This cover closes one side of a robot's forearm over motor and gears, against coolant (IP67). Datum: the wrist axis, and the forearm's mid-plane.

- Seat: a rim 11 mm wide (10 round the axis and beside the gear case), 71 mm from the mid-plane, under a gasket 0.8 mm thick when fitted. It runs from 56 mm ahead to 659 mm behind, 112 mm across, widening to 124.
- A cross wall, 59 to 75 mm behind, must be pressed shut too.
- M4 screws in pairs about the centreline: ±29 at 41 ahead; ±50.5 at 39, 78, 152, 225, 363, 379 and 506 behind; ±52 at 569; ±42 at 649.
- Inside, a gear case reaches out to 82 mm, as far forward as 197 behind. Round the axis a gear reaches 73 mm.
- M6 grease port: 32 ahead, 18 aside.
- Outside limit: 100 mm.
- The other side's cover uses the same raw part, with connectors let into solid metal 372 to 499 behind, from -28 to +60 on the port's side.
- 1,500 a year, plus 1,500 for the other side.

Two levels follow what lies beneath. The rear is 87.5 mm from the mid-plane; with a 4 mm wall it clears the gear case by 1.5 mm. The front drops to 78 mm and clears the gear by 1 mm, which keeps the wrist end slim. A ramp joins them between 193 and about 154 mm behind the axis.

The shape is long, shallow and open, and 3,000 raw parts a year share it. That pays for a permanent mould, so it is gravity die cast in A356, then faced, drilled and painted. The pad for the other side's connectors stays solid here; it costs some weight but saves a second mould.

A rib across the inside presses on the cross wall. Twenty screws sit in 8 mm counterbores. At the rear their heads are sunk; at the thin front they stand 1 mm proud. A small boss raises the port to 80 mm, for 6 mm of thread.

The model, in FreeCAD:

```python
"""Right forearm cover.

The wrist axis runs along y at x = 865, z = 0; x points forward, and y outward from the forearm's mid-plane.
"""

import math
import FreeCAD as App
import Part
from FreeCAD import Vector

CLEARANCE = 4.5
HEAD = 7  # ISO 4762
OUTWARD = Vector(0, 1, 0)


def box(u0, u1, v0, v1, r):
    return [(u1 - r, v0 + r, r), (u1 - r, v1 - r, r), (u0 + r, v1 - r, r), (u0 + r, v0 + r, r)]


def grown(outline, by):
    return [(u, v, r + by) for u, v, r in outline]


def polar(r, degrees, centre=(0, 0)):
    return centre[0] + r * math.cos(math.radians(degrees)), centre[1] + r * math.sin(math.radians(degrees))


def arcs(outline):
    """Each circle of an outline with the angles at which the band meets and leaves it."""
    leave = [math.degrees(math.atan2(b[1] - a[1], b[0] - a[0]) - math.acos((a[2] - b[2]) / math.dist(a[:2], b[:2])))
             for a, b in zip(outline, outline[1:] + outline[:1])]
    return [(c[:2], c[2], leave[k - 1], leave[k - 1] + (leave[k] - leave[k - 1]) % math.copysign(360, c[2])) for k, c in enumerate(outline)]


def band(outline, level):
    """The wire of an outline, at a level along y."""
    turns = []
    for c, r, a, b in arcs(outline):
        points = [polar(r, angle, c) for angle in (a, (a + b) / 2, b)]
        turns.append([Vector(u, level, v) for u, v in points])
    edges = []
    for k, turn in enumerate(turns):
        edges.append(Part.LineSegment(turns[k - 1][2], turn[0]).toShape())
        edges.append(Part.Arc(*turn).toShape())
    return Part.Wire(edges)


def tapered(outline, levels):
    """Lofts an outline through (level, growth) pairs: a wall with draft."""
    return Part.makeLoft([band(grown(outline, by), level) for level, by in levels], True, True)


def crowned(outline, levels, edge):
    """A tapered solid whose last edge is rounded."""
    solid = tapered(outline, levels)
    last = levels[-1][0]
    return solid.makeFillet(edge, [e for e in solid.Edges if abs(e.CenterOfMass.y - last) < 0.01])


def drilled(head, joint, points, sunk, wider):
    """Clearance holes, with counterbores that start `sunk` above the heads' seats."""
    tools = []
    for x, z in points:
        bore = Part.makeCylinder((HEAD + wider) / 2, sunk, Vector(x, head, z), OUTWARD)
        shank = Part.makeCylinder(CLEARANCE / 2, head - joint, Vector(x, joint, z), OUTWARD)
        tools.append(bore.fuse(shank))
    return tools


FOREARM = 865
WRIST = (FOREARM, 0)
SQUEEZED = 0.8
FOREARM_HALF = 56
FOREARM_SIDE = 71
FOREARM_RIM = 11
FOREARM_OUTLINE = [(*WRIST, FOREARM_HALF), (340, FOREARM_HALF + 300, -300), (240, 28, 34), (240, -28, 34), (340, -FOREARM_HALF - 300, -300)]
GEAR_WALL = (790, 806)
WINDOW_HALF = FOREARM_HALF - FOREARM_RIM
RIM_ROW = FOREARM_HALF - FOREARM_RIM / 2
NOSE_COVER_SCREWS = [p for way in (1, -1) for p in (polar(RIM_ROW, way * 35, WRIST), *((x, way * RIM_ROW) for x in (826, 787, 713)))]
HEEL_COVER_SCREWS = [p for way in (1, -1) for p in (*((x, way * RIM_ROW) for x in (640, 502, 486, 359)), (296, way * 52), (216, way * 42))]
COVER_NOSE, COVER_HEEL, COVER_SKIN, COVER_RAMP, WRIST_PORT = 78, 87.5, 4, (672, 706), (897, 18)
WRIST_PORT_SIZE = 6
PORT_FACE = COVER_NOSE + 2
HOOD_PAD = 74.5


def ramp(inset):
    """All that lies above the ramp and the nose."""
    start, end = (x - inset / 2 for x in COVER_RAMP)
    slope = (COVER_HEEL - COVER_NOSE) / (end - start)
    floor = COVER_NOSE - inset
    r = 40
    turn = math.atan(slope)
    t = r * math.tan(turn / 2)
    foot = Vector(end - t * math.cos(turn), floor + t * math.sin(turn), -80)
    middle = Vector(end + t - r * math.sin(turn / 2), floor + r - r * math.cos(turn / 2), -80)
    flat = Vector(end + t, floor, -80)
    sides = Part.makePolygon([
        flat,
        Vector(950, floor, -80),
        Vector(950, 99, -80),
        Vector(start - 10, 99, -80),
        Vector(start - 10, COVER_HEEL + 10 * slope - inset, -80),
        foot,
    ])
    wire = Part.Wire(sides.Edges + [Part.Arc(foot, middle, flat).toShape()])
    return Part.Face(wire).extrude(Vector(0, 0, 160))


def forearm_cover_casting():
    seat = FOREARM_SIDE + SQUEEZED

    hollow = crowned([(*WRIST, WINDOW_HALF), *box(228, 260, -WINDOW_HALF, WINDOW_HALF, 14)[2:]], [(seat - 3, 0.8), (COVER_HEEL - COVER_SKIN, 0)], 2)
    hollow = hollow.cut(ramp(COVER_SKIN))
    hollow = hollow.cut(tapered(box(366, 493, -28, 60, 6), [(HOOD_PAD - 1.5, 0), (COVER_HEEL, 2)]))
    hollow = hollow.cut(tapered(box(*GEAR_WALL, -60, 60, 5), [(seat - 4, -3), (COVER_NOSE, -2)]))

    cover = crowned(FOREARM_OUTLINE, [(seat, 0), (COVER_HEEL, -0.035 * (COVER_HEEL - seat))], 4)
    cover = cover.cut(ramp(0))
    boss = Part.makeCone(7 + 1.5, 7, PORT_FACE - COVER_NOSE + 1, Vector(WRIST_PORT[0], COVER_NOSE - 1, WRIST_PORT[1]), OUTWARD)
    cover = cover.fuse(boss).removeSplitter()
    return cover.cut(hollow).removeSplitter()


cover = forearm_cover_casting()
tools = drilled(FOREARM_SIDE + 4, FOREARM_SIDE, NOSE_COVER_SCREWS, sunk=6, wider=1)
tools += drilled(FOREARM_SIDE + 12, FOREARM_SIDE, HEEL_COVER_SCREWS, sunk=6, wider=1)
port_floor = COVER_NOSE - COVER_SKIN
tools.append(Part.makeCylinder(WRIST_PORT_SIZE / 2, PORT_FACE - port_floor, Vector(WRIST_PORT[0], port_floor, WRIST_PORT[1]), OUTWARD))

result = cover.cut(tools).removeSplitter()
Part.show(result)
```
